This is the sliding inner half of a telescoping crossbar on which tires rest. The bar spans two frames whose facing sides stand from 1,249 down to 843 mm apart. The outer half has a 25.6 mm bore; its mouth is 624.5 mm from its own frame, and a plug fills its first 15 mm. The inner half starts 3 mm from the opposite frame, where a welded plug made to suit it reaches 12 mm inside. At full width the halves must overlap by at least 180 mm. The bar carries 1,090 N spread along it and must not yield at one and a half times that; the same load may also be bunched in the middle 900 mm. Wet, salty tires rub on it, and it must slide freely. We need 60,000 a year.

At the closest setting there is 843 - 15 - 3 = 825 mm for this tube. I make it 823 mm, which gives an overlap of 201.5 mm at full width.

An outside diameter of 25 mm leaves 0.6 mm of play in the bore. Paint would eat into that and rub off, so the tube is chrome plated. The mouth of the outer half is at mid-span, where this tube carries the full 170 N·m alone. With a 2.5 mm wall that is 188 MPa, or 282 MPa at one and a half times, so I use S355. A 1.5 mm wall would reach 415 MPa and yield. With the load bunched the stress is 240 MPa: safe, but just short of the same reserve, as one and a half times that is 361 MPa and S355 yields at 355. The wall must therefore go to 3 mm, which brings the 361 down to 320 MPa; the part of the plug inside the tube must then be 1 mm smaller in diameter.

It is sawn from precision tube. The free end is chamfered 0.3 mm inside and out so that it slides in cleanly. A 4 mm hole on the underside, just behind the plug, drains the plating baths and any water.

The part in CadQuery (millimetres):

```python
"""Inner tube. z runs along it from the plug end, which is 3 mm from the frame; x points up in the rack."""

import cadquery as cq

STUDS = 1219  # 48 in wall stud centres
TRAVEL = 408  # closes by one 16 in stud bay, with 2 to spare
TUBE = 30
PLATE_W = 60
LAG_COLUMNS = PLATE_W - TUBE
INNER = (25, 2.5)
DRAIN = 4  # on the underside, just behind the plug, for plating baths and water
TUBE_EDGE = 0.3  # the free ends are broken inside and out
PLUG_RIM = 3
PLUG_L = 15
FRAME_Y = STUDS / 2 + LAG_COLUMNS
SPAN = 2 * FRAME_Y - TUBE
INNER_L = SPAN - TRAVEL - PLUG_L - PLUG_RIM  # bottoms on the outer tube's plug when closed
DRAIN_AT = PLUG_L - PLUG_RIM + DRAIN / 2


def round_tube(d, wall, length):
    tube = (
        cq.Workplane("XY")
        .circle(d / 2)
        .circle(d / 2 - wall)
        .extrude(length)
        .faces(">Z")
        .edges()
        .chamfer(TUBE_EDGE)
    )
    drain = cq.Workplane("YZ", origin=(0, 0, DRAIN_AT)).circle(DRAIN / 2).extrude(-d)
    return tube.cut(drain)


result = round_tube(*INNER, INNER_L)
```
